This cover keeps grease in and mud out of a sliding drive joint that turns at 1,100 rpm, bends up to 30° and works from −40 to 120 °C. It seals on an 81 mm housing and a 25 mm shaft, each with a groove 0.8 mm deep, 2 mm wide at its floor and 4.4 mm at the surface; the grooves are 90 mm apart at rest, and the joint's travel brings them to 58 mm and 113 mm. Steel bands 10 mm wide, centred on the grooves, close to 85.4 mm and 29.4 mm inside, nothing may stand beyond 110 mm diameter, and 20,000 are needed each year.

The cover must fold, stretch and bend at every turn, so it is a rubber bellows. I choose chloroprene, which stands grease, weather and cold, with 120 °C as its upper limit, compression moulded over a mandrel and stripped off.

Eight folds step down from 92 mm across to 56 mm, following the change from housing to shaft. Their walls are 1.6 mm, with rounded crests and roots, so that bending spreads over the folds.

The collars are thicker, 2.8 mm. The bands leave them 2.2 mm, a squeeze of 21%. A bead inside each collar drops into the groove and sets the boot's place.

Eight small lugs round the large end and a lip at the small end keep the bands from sliding off. The life of the folds at full bend and stretch has to be tested.

The model, in CadQuery:

```python
"""Inner boot."""

from math import asin, atan2, cos, hypot, sin
import cadquery as cq

CUP_R = 40.5
SEAT_R = 12.5
INNER_BOOT_L = 90
INNER_CRESTS = [(10.5, 46, 4), (23.5, 45.5, 4), (34.5, 40.5, 3.2), (43.5, 36, 2.4), (51, 32.5, 2.2), (58, 31, 2.2), (65, 29.5, 2.2), (72, 28, 2.6)]
INNER_ROOTS = [(17, 37, 1.2), (29.5, 32, 1.2), (39.5, 28, 1), (47.5, 25, 0.8), (54.5, 23, 0.8), (61.5, 21.5, 0.8), (68.3, 20, 0.8), (82, 16.3, 3)]
WALL = 1.6
COLLAR = 2.8
BEAD_W, BEAD_H = 2, 0.8
LUGS, LUG_W, LUG_T, LUG_H = 8, 9, 1.6, 1.8
LIP_T, LIP_H = 2.5, 0.8
BAND_W = 10


def backwards(contour):
    arcs = [(-p[2],) if len(p) == 3 else () for p in contour[1:]] + [()]
    return [(*p[:2], *arc) for p, arc in zip(contour, arcs)][::-1]


def bead(r, z):
    """The groove of a boot seat, and the bead that lies in it."""
    floor, rim = BEAD_W / 2, BEAD_W / 2 + 1.5 * BEAD_H
    return [(r, z - rim), (r - BEAD_H, z - floor), (r - BEAD_H, z + floor), (r, z + rim)]


def revolved(contour):
    profile = cq.Workplane("XZ").moveTo(*contour[0])
    for p in contour[1:]:
        profile = profile.radiusArc(p[:2], -p[2]) if len(p) == 3 else profile.lineTo(*p)
    return profile.close().revolve(360, (0, 0, 0), (0, 1, 0))


def taut(start, circles, end):
    """A contour from start to end that runs round circles (r, z, radius; + if it turns left)."""
    chain, contour = [(*start, 0), *circles, (*end, 0)], []
    for (r0, z0, a), (r1, z1, b) in zip(chain, chain[1:]):
        heading = atan2(z1 - z0, r1 - r0) - asin((b - a) / hypot(r1 - r0, z1 - z0))
        leave = (r0 + a * sin(heading), z0 - a * cos(heading))
        contour += [(*leave, a) if a else leave, (r1 + b * sin(heading), z1 - b * cos(heading))]
    return contour


BAND_EDGE = BAND_W / 2 + 0.2
INNER_BOOT = (CUP_R, INNER_BOOT_L, INNER_CRESTS, INNER_ROOTS)


def boot_skins(seat_r, length, crests, roots):
    """Outside and inside, both from the large collar."""
    folds = [(r - side * rounding, z, side * rounding) for pair in zip(crests, roots) for side, (z, r, rounding) in zip((1, -1), pair)]
    large, small = seat_r + COLLAR, SEAT_R + COLLAR
    start, neck, lip = -BAND_EDGE - 0.8, length - BAND_EDGE, length + BAND_EDGE
    outside = [(large, start), *taut((large, BAND_EDGE + 0.5), folds, (small + LIP_H, neck)), (small, neck), (small, lip),
               (small + LIP_H, lip), (small + LIP_H, lip + LIP_T - 1), (small + LIP_H - 1, lip + LIP_T, 1)]
    inside = [(seat_r, start), *bead(seat_r, 0), *taut((seat_r, BAND_EDGE + 1.5), [(r, z, a - WALL) for r, z, a in folds], (SEAT_R, neck)),
              *bead(SEAT_R, length), (SEAT_R, lip + LIP_T)]
    return outside, inside


def boot(seat_r, *folds):
    outside, inside = boot_skins(seat_r, *folds)
    lugs = (
        cq.Workplane("XY", origin=(0, 0, -BAND_EDGE))
        .polarArray(seat_r + COLLAR, 0, 360, LUGS)
        .ellipse(LUG_H, LUG_W / 2)
        .extrude(-LUG_T)
    )
    return revolved(outside + backwards(inside)).union(lugs)


result = boot(*INNER_BOOT)
```
